Driven wheel body for a 12 kg robotic mower, 40,000 a year. It carries 50 N and passes on up to 10 N m, in wet soil and sun.

Datum: the wheel axis, with z pointing outward from the tyre's middle plane, mm.

- **Hub:** a steel barrel, 18 in diameter, comes through from behind to z 11. Its 60 mm flange ends at z 8. Five 4.2 mm screws pass at radius 25, the first at 0°.
- **Tyre:** soft material is moulded directly onto this part. It is 46 wide and 240 across, with 222 between the lugs. Two rows of 18 lugs start at the middle plane: the outer row at 6° and every 20°, the inner row at 16° and every 20°. It must not creep round.
- **Trim:** a five-armed frame lies on the face at z 11, one arm at 0°. Its arms reach radius 86 and are 30 wide there, 34 at radius 38.

At 10 N m each of the five screws sees 10 / (5 × 0.025) = 80 N, which a 3 mm web in PP-GF30 can take while the flange backs it. Injection moulding forms web, rim and tyre keys in one shot.

The middle is a dish, out of which five spokes rise to the flat face at z 11 that the trim needs. They are hollow from behind, to avoid thick sections. Five ribs between the spokes tie the dish to the rim.

The rim is 212 across, leaving about 5 mm of tyre between the lugs. Bonding alone should not carry the torque, so a fin stands in every lug: 36 in all, 17 long, about 3 thick and reaching radius 116. That leaves 4 mm of soft material over each fin. The fins taper away from the middle plane, so both mould halves release them.

The hub bore is 18.2, which centres the wheel on the barrel.

The model, in build123d:

```python
"""Wheel."""

import math
from build123d import *

WALL = 3  # the large mouldings
DRAFT = 1
CORNER_R, ROOT_R = 1.5, 0.8  # inside corners where two walls meet, and at the roots of bosses and thick ribs
SCREW_HOLE = 4.6
TYRE_R = 120
RIM_R = 106
TYRE_W = 46
LUGS = 18
SPOKES, SPOKE_ANGLE, SPOKE_TIP, SPOKE_ROOT = 5, 4, (86, 15), (38, 17)  # along the spoke and half across
WEB_Z = 11
HUB_SCREW_R = 25
HUB_D = 18


def lerp(table, at):
    """The rest of a table's row, read between the rows at its first value."""
    a, b = next(((a, b) for a, b in zip(table, table[1:]) if at <= b[0]), table[-2:])
    return [p + (q - p) * (at - a[0]) / (b[0] - a[0]) for p, q in zip(a[1:], b[1:])]


def polar(r, angle):
    return r * math.cos(math.radians(angle)), r * math.sin(math.radians(angle))


def lean(height, draft=DRAFT):
    return abs(height) * math.tan(math.radians(draft))


def rod(d, z0, z1, at=(0, 0)):
    return Solid.make_cylinder(d / 2, abs(z1 - z0), Plane((at[0], at[1], min(z0, z1))))


def section(*points):
    """An upright face through (radius, z) or (x, z) corners, to revolve or extrude."""
    return Face(Wire.make_polygon([(r, 0, z) for r, z in points]))


def rounded(face, r, *corners):
    """An upright face with the corners nearest to these (radius, z) or (x, z) rounded."""
    return face.fillet_2d(r, [face.vertices().sort_by_distance((x, 0, z))[0] for x, z in corners])


def outline(points, r=0, grow=0, z=0):
    """A level outline through corner points (counter-clockwise), moved outward by grow and rounded by r + grow."""
    corners = [Vector(*p[:2], z) for p in points]
    ways = [(b - a).normalized() for a, b in zip(corners, corners[1:] + corners[:1])]
    edges, ends = [], []
    for p, a, b in zip(corners, ways[-1:] + ways[:-1], ways):
        out = Vector(a.Y + b.Y, -a.X - b.X) / (1 + a.dot(b))
        turn = a.cross(b).Z / (1 + a.dot(b))
        back = (r + math.copysign(1, turn) * grow) * abs(turn) if r else 0
        ends.append((p + out * grow - a * back, a, p + out * grow + b * back))
    for (start, way, end), following in zip(ends, ends[1:] + ends[:1]):
        edges += [Edge.make_tangent_arc(start, way, end)] if r else []
        edges.append(Edge.make_line(end, following[0]))
    return Wire(edges)


def block(points, tip, root, r=0, grow=0, draft=DRAFT):
    """A drafted prism along z that has the outline at its tip and widens toward its root."""
    return Solid.make_loft([outline(points, r, grow, tip), outline(points, r, grow + lean(root - tip, draft), root)], ruled=True)


def rib(a, b, tip, root, t=1.6):
    """A drafted rib between two plan points."""
    a, b = Vector(*a[:2]), Vector(*b[:2])
    side = Vector(a.Y - b.Y, b.X - a.X).normalized() * t / 2
    return block([tuple(p) for p in (a - side, b - side, b + side, a + side)], tip, root, draft=0.6)


def star(tip=SPOKE_TIP[0]):
    """The corners of the five spokes."""
    corners = [(SPOKE_ROOT[0], -SPOKE_ROOT[1]), (tip, -SPOKE_TIP[1]), (tip, SPOKE_TIP[1]), SPOKE_ROOT]
    return [tuple(Vector(p).rotate(Axis.Z, k * 360 / SPOKES))[:2] for k in range(SPOKES) for p in corners]


def hub_screws():
    return [polar(HUB_SCREW_R, k * 360 / SPOKES) for k in range(SPOKES)]


def rim_seat():
    """The crowned face (radius, z) on which the tyre is moulded."""
    return [(RIM_R - 0.3, -TYRE_W / 2), (RIM_R, 0), (RIM_R - 0.3, TYRE_W / 2 - 3)]


def staggered(count, plan, length):
    """Two rows of lugs that start at the tyre's middle, one half a pitch behind the other; plan gives their outline at a level."""
    rows = [Solid.make_loft([plan(0), plan(way * length)], ruled=True) for way in (1, -1)]
    return [lug.rotate(Axis.Z, 270 + (k + shift) * 360 / count) for lug, shift in zip(rows, (0, 0.5)) for k in range(count)]


def lug_fins():
    def plan(z):
        seat, thinner = lerp([p[::-1] for p in rim_seat()], z)[0] - 0.1, lean(z, 1.5)
        half = [(seat - 1, 3.2), (seat, 3.2), (seat, 1.7 - thinner), (TYRE_R - 4 - thinner, 1.4 - thinner)]
        fin = Face(outline([(r, -y) for r, y in half] + half[::-1], z=z))
        return fin.fillet_2d(ROOT_R, fin.vertices().sort_by_distance((seat, 0, z))[:2]).outer_wire()

    return staggered(LUGS, plan, TYRE_W / 2 - 6)


side = TYRE_W / 2
face = [*rim_seat(), (RIM_R - 2.6, side - 3), (RIM_R - 3, side), (RIM_R - 7, side)]
dish = [(RIM_R - 11, WEB_Z - 0.5), (34, -7)]
back = [(RIM_R - 3.4, side - 6), (RIM_R - 5.8, side - 4), (RIM_R - 9, WEB_Z - 3), (34, -10), (0, -10)]
with BuildPart() as room:
    revolve(rounded(section((0, -side - 1), (RIM_R - 2.8, -side - 1), *back), 1, *back[:2]), Axis.Z)
    add(block(star(RIM_R - 18), WEB_Z - WALL, -12, grow=-1.5, draft=15))
    fillet(room.faces().filter_by(Plane.XY).filter_by_position(Axis.Z, WEB_Z - WALL - 0.1, WEB_Z - WALL + 0.1).edges(), CORNER_R)
    add([rib(polar(56, a), polar(RIM_R, a), 6 - side, side) for a in range(36, 360, 72)], mode=Mode.SUBTRACT)
with BuildPart() as wheel:
    revolve(section((0, -side), (RIM_R, -side), (RIM_R, *lerp(dish[::-1], RIM_R)), dish[1], (0, dish[1][1])), Axis.Z)
    add(block(star(RIM_R - 10), WEB_Z + 5, -9, grow=0.6 - lean(5, 15), draft=15))  # the spokes rise out of the dish
    fillet(wheel.edges(Select.NEW), ROOT_R)
    add(rod(2 * dish[0][0] + 3, -side, WEB_Z), mode=Mode.INTERSECT)
    revolve(rounded(section((RIM_R - 14, -side), *face, (RIM_R - 11, WEB_Z - 0.6), (RIM_R - 14, WEB_Z - 1.6)), CORNER_R, dish[0]), Axis.Z)
    add([fin.rotate(Axis.Z, -SPOKE_ANGLE) for fin in lug_fins()])  # a fin in each lug keys the tyre
    add(room.part, mode=Mode.SUBTRACT)
    add([rod(HUB_D + 0.2, 0, WEB_Z), *(rod(SCREW_HOLE, 0, WEB_Z, p) for p in hub_screws())], mode=Mode.SUBTRACT)

result = wheel.part
```
